Carries a robot's level shoulder joint on its turntable. Datum: shoulder centre; x ahead, y toward the drive, z up; mm.

- Turntable: face z −250, spigot 130, nine M10 on 104.
- Link hub: 220 diameter, 91 wide, centred; swings over the top to 35° below level both ways.
- Reducer: face y 46.5, twelve M10 on 104, bush 50.
- Motor: face y 64.5, spigot 70, four M8 on 145.
- Cable guard: seat y −55, bore 130, three M3 on 138.
- Covers: 205 at y −88, eight M6; 213 at y 88, six M5 on 192.
- Two buffers 63 × 25, M10, meeting the link 127 out.
- Stop dog: shank 25 × 33, radius 92, z −225, 105° from x toward y.
- Two M5 zero gauges; one M5 cable clamp.
- Loads: 1,400 N m; 90 kN on a buffer; 20 kN on the dog.
- 600 yearly.

Two cheeks, a hollow neck and a dozen machined seats in one piece point to a sand casting. Ductile iron takes the shocks, and its weight only turns; it is never lifted.

One core hollows the column for motor and cables, a second forms the gap. The gap runs from y −47.5 to 48.5, so the hub clears the raw walls by 2 and 3 mm. Only the reducer's land is machined, at 46.5.

A full-speed hit puts 90 kN on a buffer, along a line that passes about 118 mm from the axis: 10.6 kN m on the neck. Below the buffers the neck is about 162 mm across, with 126 × 136 mm hollow: roughly 258,000 mm³ of section modulus and 41 MPa.

Between the cheeks the floor falls away ahead and behind, to let the link swing down. Each buffer sits in a 76 mm pocket, with room to bulge and 16 mm of iron below. A solid boss inside the neck holds the dog's shank.

The part in FreeCAD (millimetres):

```python
"""Column."""

import math
import FreeCAD as App
import Part
from FreeCAD import Vector

SHOULDER = 450
LIMITS = {"A1": (-170, 170), "A2": (-215, 35), "A3": (-137, 156), "A4": (-185, 185), "A5": (-120, 120), "A6": (-350, 350)}
OVERRUN = {"A2": 0.3, "A3": 0.5}
ZEROS = {"A2": -90, "A3": 90, "A5": 90}  # where an axis's gauge finds its notch; the others at 0
DRAFT, STOCK, LEAD_IN = 1.5, 2.5, 0.5
CLEAR = {3: 3.4, 4: 4.5, 5: 5.5, 6: 6.6, 8: 9, 10: 11, 12: 13.5, 16: 17.5}
HEAD = {3: (5.5, 2.5), 4: (7, 3), 5: (8.5, 4), 6: (10, 5), 8: (13, 6), 10: (16, 8), 12: (18, 10), 16: (24, 14)}  # ISO 4762: head, key
BUFFERS = {"A2": (63, 25, 10), "A3": (35, 20, 8)}  # polyurethane end stops of 12 and 4.8 kN/mm: diameter, height, stud
GAUGE = 5
ACCESS = 12
A1_FACE = 200
A1_CARRIER = 130
A1_ZERO = 90
STOP_ANGLE = 15
DOG_Z = 225
NECK = [(-259, 91, 91, 2), (-225, 86, 86, 2), (-185, 81, 82, 2), (-145, 80, 86, 2.1), (-105, 82, 96, 2.3), (-70, 84, 105, 2.7), (-30, 82, 106, 3)]
NECK_ROOM = [(-231, 68, 68, 2), (-185, 63, 68, 2.05), (-145, 63, 76.5, 2.3), (-105, 66, 77.5, 3.1), (-60, 66, 77, 3.6)]
HUB_R = 110
CHEEK_NEAR = -47.5
CHEEK_FAR = 48.5
BARREL = [(0, -108), (81, -108, 20), (104, -87, 40), (HUB_R, -50), (112, 0), (HUB_R, 52), (105, 104), (0, 110)]
SADDLE, SADDLE_R = [(-135, -195), (0, -103.5), (135, -195), (135, 135), (-135, 135)], 25
COLUMN_FOOT, CAP_SEAT, DOME_SEAT, CAP_D, DOME_D = -253, -88, 88, 205, 213
A2_FACE, A2_MOTOR_Y = 46.5, 64.5
MOTORS = {"A2": {"pcd": 145, "pilot": 70}}
CYCLOIDS = {"A2": {"carrier_pcd": 104, "bush": 50}}


def move(x, y, z):
    return App.Placement(Vector(x, y, z), App.Rotation())


def turn(angle):
    """A turn about the y axis."""
    return App.Placement(Vector(), App.Rotation(Vector(0, 1, 0), angle))


def on_y(y, way=1):
    """A plane square to Y that looks along way; its own x is the piece's x."""
    return App.Placement(Vector(0, y, 0), App.Rotation(Vector(1, 0, 0), -90 * way))


def on_z(z, way=1):
    return App.Placement(Vector(0, 0, z), App.Rotation(Vector(1, 0, 0), 90 - 90 * way))


def above(plane, height):
    return plane * move(0, 0, height)


def polar(r, angle):
    return r * math.cos(math.radians(angle)), r * math.sin(math.radians(angle))


def radial(r, angle, z):
    """A plane that looks away from the z axis."""
    return App.Placement(Vector(*polar(r, angle), z), App.Rotation(Vector(0, 0, 1), Vector(*polar(1, angle), 0)))


def ring(pcd, count, start=0):
    return [polar(pcd / 2, start + 360 * k / count) for k in range(count)]


def pairs(*points):
    """The points, with their mirror images about the first axis."""
    return [(u, s * v) for u, v in points for s in ((1, -1) if v else (1,))]


def oblong(u0, u1, v0, v1, r=0):
    return [(u0, v0, r), (u1, v0, r), (u1, v1, r), (u0, v1, r)]


def outline(points):
    """A wire in XY through corners (u, v) or (u, v, radius)."""
    spots, stops, edges = [Vector(p[0], p[1], 0) for p in points], [], []
    for k, p in enumerate(points):
        at = spots[k]
        r = p[2] if len(p) > 2 else 0
        if not r:
            stops.append((at,))
            continue
        a, b = (spots[k - 1] - at).normalize(), (spots[(k + 1) % len(spots)] - at).normalize()
        half = a.getAngle(b) / 2
        stops.append((at + a * (r / math.tan(half)), at + (a + b).normalize() * (r / math.sin(half) - r), at + b * (r / math.tan(half))))
    for here, after in zip(stops, stops[1:] + stops[:1]):
        if len(here) == 3:
            edges.append(Part.Arc(*here).toShape())
        if (after[0] - here[-1]).Length > 1e-6:
            edges.append(Part.LineSegment(here[-1], after[0]).toShape())
    return Part.Wire(edges)


def turned(profile, plane):
    """A half section of (radius, height) corners, revolved about the plane's normal."""
    solid = Part.Face(outline(profile)).revolve(Vector(0, 0, 0), Vector(0, 1, 0), 360)
    upright = App.Placement(Vector(), App.Rotation(Vector(1, 0, 0), 90))
    return solid.transformed((plane * upright).toMatrix())


def inset(points, by):
    """The outline, moved inward all round."""
    spots, moved = [Vector(p[0], p[1], 0) for p in points], []
    hand = math.copysign(1, sum(a.cross(b).z for a, b in zip(spots, spots[1:] + spots[:1])))
    for k, p in enumerate(points):
        a, b = (spots[k] - spots[k - 1]).normalize(), (spots[(k + 1) % len(spots)] - spots[k]).normalize()
        at = spots[k] + Vector(0, 0, hand).cross(a + b) * (by / (1 + a.dot(b)))
        moved.append((at.x, at.y, p[2] - by * math.copysign(1, hand * a.cross(b).z) if len(p) > 2 and p[2] else 0))
    return moved


def prism(points, plane, height, draft=0):
    """An outline that rises from the plane, and narrows by the draft."""
    if draft:
        top = outline(inset(points, height * math.tan(math.radians(draft)))).translated(Vector(0, 0, height))
        solid = Part.makeLoft([outline(points), top], True, True)
    else:
        solid = Part.Face(outline(points)).extrude(Vector(0, 0, height))
    return solid.transformed(plane.toMatrix())


def crowned(points, near, far):
    """An outline in x and z that reaches from y = near to far, with draft both ways from the parting."""
    slope = math.tan(math.radians(DRAFT))
    return Part.makeLoft([outline(inset(points, abs(y) * slope)).transformed(on_y(y, -1).toMatrix()) for y in (near, 0, far)], True, True)


def rod(d, plane, height, draft=0):
    """A round boss that rises from the plane, and narrows by the draft."""
    if draft:
        solid = Part.makeCone(d / 2, d / 2 - height * math.tan(math.radians(draft)), height)
    else:
        solid = Part.makeCylinder(d / 2, height)
    return solid.transformed(plane.toMatrix())


def spline(points, start, end):
    """A smooth cubic through the points at parameters 0, 1, 2..., with these derivatives at its ends."""
    last = len(points) - 1
    ways, shares = [start], [0]
    for i in range(1, last):
        shares.append(1 / (4 - shares[-1]))
        ways.append(((points[i + 1] - points[i - 1]) * 3 - ways[-1]) * shares[-1])
    ways.append(end)
    for i in range(last - 1, 0, -1):
        ways[i] = ways[i] - ways[i + 1] * shares[i]
    poles = [points[0], points[0] + start * (1 / 3)]
    for i in range(1, last):
        poles.append((points[i] + ways[i] * (1 / 3)) * 2 - (points[i + 1] - ways[i + 1] * (1 / 3)))
    poles += [points[-1] - end * (1 / 3), points[-1]]
    curve = Part.BSplineCurve()
    curve.buildFromPolesMultsKnots(poles, [4] + [1] * (last - 1) + [4], [float(i) for i in range(last + 1)], False, 3)
    return curve.toShape()


def oval(x, high, wide, n):
    """A link's section at x, by half height, half width and fullness: 2 an ellipse, 5 nearly square. Both sides lean in from the parting at y = 0."""
    edges = []
    lean = min(math.tan(math.radians(DRAFT)) * wide, 0.3 * high)
    for side in (1, -1):
        turns = [k * math.pi / 400 for k in range(401)]
        rise = [math.sin(t) ** (2 / n) if 0 < k < 400 else 0 for k, t in enumerate(turns)]
        fine = [(side * wide * r, (high - lean * r) * math.copysign(abs(math.cos(t)) ** (2 / n), math.cos(t))) for t, r in zip(turns, rise)]
        run = [0]
        for a, b in zip(fine, fine[1:]):
            run.append(run[-1] + math.dist(a, b))
        points = [Vector(x, *fine[0])]
        for k in range(1, 12):
            s = run[-1] * k / 12
            i = sum(r <= s for r in run) - 1
            share = (s - run[i]) / (run[i + 1] - run[i])
            points.append(Vector(x, *(a + (b - a) * share for a, b in zip(fine[i], fine[i + 1]))))
        points.append(Vector(x, *fine[-1]))
        ways = [Vector(0, way * side * wide, -lean).normalize() * (run[-1] / 12) for way in (1, -1)]
        edges.append(spline(points, *ways))
    return Part.Wire(edges)


def lofted(rows, count=14):
    """A smooth body along X through the rows, taken at even steps."""
    steps = [math.hypot(b[0] - a[0], max(abs(b[1] - a[1]), abs(b[2] - a[2]))) for a, b in zip(rows, rows[1:])]
    rates = [[(v - u) / h for u, v in zip(a, b)] for a, b, h in zip(rows, rows[1:], steps)]
    slopes = [rates[0], *([2 * p * q / (p + q) if p * q > 0 else 0 for p, q in zip(a, b)] for a, b in zip(rates, rates[1:])), rates[-1]]
    sections = []
    for i in range(count):
        s, k = i * sum(steps) / (count - 1), 0
        while k < len(steps) - 1 and s > steps[k]:
            s, k = s - steps[k], k + 1
        t, h = s / steps[k], steps[k]
        sections.append(oval(*((1 + 2 * t) * (1 - t) ** 2 * a + t * (1 - t) ** 2 * h * p + t * t * (3 - 2 * t) * b + t * t * (t - 1) * h * q
                               for a, b, p, q in zip(rows[k], rows[k + 1], slopes[k], slopes[k + 1]))))
    return Part.makeLoft(sections, True, False, False, 8)


def cutter(kind, plane, size, depth, at=((0, 0),)):
    """The room that a feature takes out of a piece, at each of its places."""
    r = size / 2
    if kind in ("face", "seat"):
        tool = rod(size, on_z(0), depth)
    elif kind == "bore":
        tool = turned([(0, 0.2), (r + LEAD_IN + 0.2, 0.2), (r, -LEAD_IN), (r, -depth), (0, -depth)], on_z(0))
    elif kind == "ream":
        core, deep = size - 0.25, depth + 1  # the hole drilled under the reamed fit
        tool = turned([(0, 0.2), (r, 0.2), (r, -depth), (core / 2, -depth), (core / 2, -deep), (0, -deep - 0.18 * core)], on_z(0))
    else:
        tool = rod(size, on_z(-depth), depth + 0.2)
    return [tool.transformed((plane * move(u, v, 0)).toMatrix()) for u, v in at]


def buffer_seat(name, link, at, lean):
    """The plane under a buffer. Its face meets the skin of a link that stands at link; at: x and z of that spot, lean: the skin's slope there."""
    return link * move(at[0], 0, at[1]) * turn(lean + 180 * (at[1] > 0)) * move(0, 0, -BUFFERS[name][1])


A1_CARRIER_RING = ring(104, 9)
A1_GAUGE_R = 83
CAP_SCREWS = pairs(polar(87, 57), polar(87, 123), polar(93, 16), polar(93, 164))
DOME_SCREWS = ring(192, 6)
A2_CARRIER_RING = ring(CYCLOIDS["A2"]["carrier_pcd"], 12)
A2_SEAL = (130, 150, 7)
A2_GUARD_D = A2_SEAL[0]
A2_GUARD_Y = -55
GUARD_FLANGE = 15
A2_GUARD_SCREWS = ring(A2_GUARD_D + 8, 3, 90)
A2_GAUGE_R = 81
A2_NOTCH_ANGLE = 11.25
A2_BUFFERS = [buffer_seat("A2", turn(limit - side * OVERRUN["A2"]), (127, side * 70.8), side * 6.9) for limit, side in zip(LIMITS["A2"], (1, -1))]
BUFFER_POCKET, BUFFER_FLOOR, BUFFER_ROOF = 76, 16, -146  # room to bulge, the iron under it, and the level at which the two floors join
DOG_SEAT = 92
DOG_PIN = 25
DOG_SHANK = 33
DOG_ANGLE = STOP_ANGLE + 180 - A1_ZERO
DOG_PLANE = radial(DOG_SEAT, DOG_ANGLE, DOG_Z - SHOULDER)
GAUGE_LEDGE = [(78, -235, 2), (100, -235, 0), (100, -170, 0), (78, -192, 10)]  # a flat on the neck's front gives the probe its way to the A1 gauge
CHEEK_WALL, CHEEK_CLAMP = on_y(-57, -1), (14, -88)  # the cables are held where they leave the passage in the near cheek
COLUMN_CUTS = {"foot": cutter("face", on_z(COLUMN_FOOT, -1), 200, 8),
               "carrier pilot": cutter("bore", on_z(COLUMN_FOOT, -1), A1_CARRIER, 3),
               "carrier screws": cutter("tap through", on_z(A1_FACE - SHOULDER, -1), 10, 19.5, A1_CARRIER_RING),
               "cap seat": cutter("seat", on_y(CAP_SEAT, -1), CAP_D + 1, 22),
               "cap screws": cutter("tap through", on_y(CAP_SEAT, -1), 6, 10, CAP_SCREWS),
               "guard seat": cutter("seat", on_y(A2_GUARD_Y, -1), A2_GUARD_D + GUARD_FLANGE + 1, 4),
               "guard screws": cutter("tap through", on_y(A2_GUARD_Y, -1), 3, 8, A2_GUARD_SCREWS),
               "guard bore": cutter("bore", on_y(A2_GUARD_Y, -1), A2_GUARD_D, 9),
               "reducer face": cutter("seat", on_y(A2_FACE, -1), A2_GUARD_D - 0.6, 4),
               "dome seat": cutter("seat", on_y(DOME_SEAT), DOME_D + 3, 25),
               "dome screws": cutter("tap through", on_y(DOME_SEAT), 5, 10, DOME_SCREWS),
               "motor face": cutter("seat", on_y(A2_MOTOR_Y), 168, 4),
               "motor pilot": cutter("bore", on_y(A2_MOTOR_Y), MOTORS["A2"]["pilot"], 3.5),
               "bush bore": cutter("bore", on_y(A2_MOTOR_Y - 3.5), CYCLOIDS["A2"]["bush"], 18),
               "motor screws": cutter("tap through", on_y(A2_MOTOR_Y), 8, 17, ring(MOTORS["A2"]["pcd"], 4, 45)),
               "reducer screw seats": cutter("seat", on_y(A2_FACE + 7.5), HEAD[10][0] + 1, 11, A2_CARRIER_RING),
               "reducer screw holes": cutter("hole", on_y(A2_FACE + 7.5), CLEAR[10], 7.5 + 0.5, A2_CARRIER_RING),
               "A1 gauge": cutter("tap through", on_z(COLUMN_FOOT, -1), GAUGE, 19, [(A1_GAUGE_R, 0)]),
               "A2 gauge": cutter("tap through", on_y(A2_MOTOR_Y), GAUGE, 17, [polar(A2_GAUGE_R, A2_NOTCH_ANGLE + ZEROS["A2"])]),
               "clamp access": cutter("hole", on_y(CAP_SEAT, -1), ACCESS, 14, [CHEEK_CLAMP]),
               "clamp screw": cutter("tap through", CHEEK_WALL, 5, 10, [CHEEK_CLAMP]),
               "dog seat": cutter("seat", DOG_PLANE, 50, 5),
               "dog": cutter("ream", DOG_PLANE, DOG_PIN, DOG_SHANK + 2),
               **{f"buffer {k}": cutter("tap through", plane, BUFFERS["A2"][2], 18) for k, plane in enumerate(A2_BUFFERS, 1)}}


def column_skin():
    skin = turned(BARREL, on_y(0))
    skin = skin.fuse(lofted(NECK).transformed(turn(-90).toMatrix())).removeSplitter()
    skin = skin.fuse(rod(58, above(DOG_PLANE, -15), 15 + STOCK, draft=20)).removeSplitter()
    return skin.cut([prism([(x, -side * z, r) for x, z, r in GAUGE_LEDGE], on_y(0, side), 60, -DRAFT) for side in (1, -1)])


def column_gap():
    """The room between the cheeks, in which the link arm swings."""
    floors = []
    for a, b in zip(SADDLE, SADDLE[1:3]):
        start, end = Vector(a[0], 0, a[1]), Vector(b[0], 0, b[1])
        along = (end - start).normalize()
        across = Vector(0, 1, 0)
        slope = App.Placement((start + end) * 0.5, App.Rotation(across, along.cross(across), along, "ZXY"))
        floors.append(prism(oblong(CHEEK_NEAR - 1, CHEEK_FAR + 1, 0, 400, SADDLE_R), above(slope, -400), 800))
    gap = floors[0].fuse(floors[1]).removeSplitter()
    gap = gap.common(crowned(oblong(SADDLE[0][0], SADDLE[2][0], COLUMN_FOOT, SADDLE[3][1]), CHEEK_NEAR, CHEEK_FAR))
    gap = gap.fuse(turned([(0, CHEEK_NEAR), (HUB_R + 3, CHEEK_NEAR), (HUB_R + 5.5, 0), (HUB_R + 3, CHEEK_FAR), (0, CHEEK_FAR)], on_y(0))).removeSplitter()
    gap = gap.cut(rod(A2_GUARD_D - 4, on_y(A2_FACE - STOCK), 10, draft=-30))
    return gap.fuse([rod(BUFFER_POCKET, plane, BUFFERS["A2"][1], draft=-3) for plane in A2_BUFFERS]).removeSplitter()


def column_room():
    room = turned([(0, -79), (101, -79, 2), (101, 79, 2), (0, 79)], on_y(0))
    room = room.cut(turned([(92, -80), (102, -62), (110, -62), (110, -80)], on_y(0)))
    room = room.fuse(lofted(NECK_ROOM).transformed(turn(-90).toMatrix())).removeSplitter()
    room = room.cut([prism(inset(SADDLE, -11), on_y(57, -1), 114), rod(2 * HUB_R + 26, on_y(-57), 114), rod(176, on_y(50), A2_MOTOR_Y + STOCK - 50)])
    room = room.cut([turned([(0, -BUFFER_FLOOR), (48, -BUFFER_FLOOR, 6), (48, 10), (0, 10)], plane) for plane in A2_BUFFERS])
    room = room.cut(rod(70, on_z(BUFFER_ROOF), 30))
    room = room.cut(rod(44, above(DOG_PLANE, -DOG_SHANK - 1), 16, draft=-10))
    return room.fuse([rod(154, on_y(-70, -1), 50, draft=DRAFT), rod(A2_GUARD_D - 6, on_y(-60), 20),
                      rod(173, on_y(72), 48, draft=DRAFT), rod(82, on_z(-225, -1), 45)]).removeSplitter()


column = column_skin()
column = column.cut(column_gap())
column = column.cut(column_room())
column = column.cut([solid for solids in COLUMN_CUTS.values() for solid in solids])

result = column.removeSplitter()
Part.show(result)
```
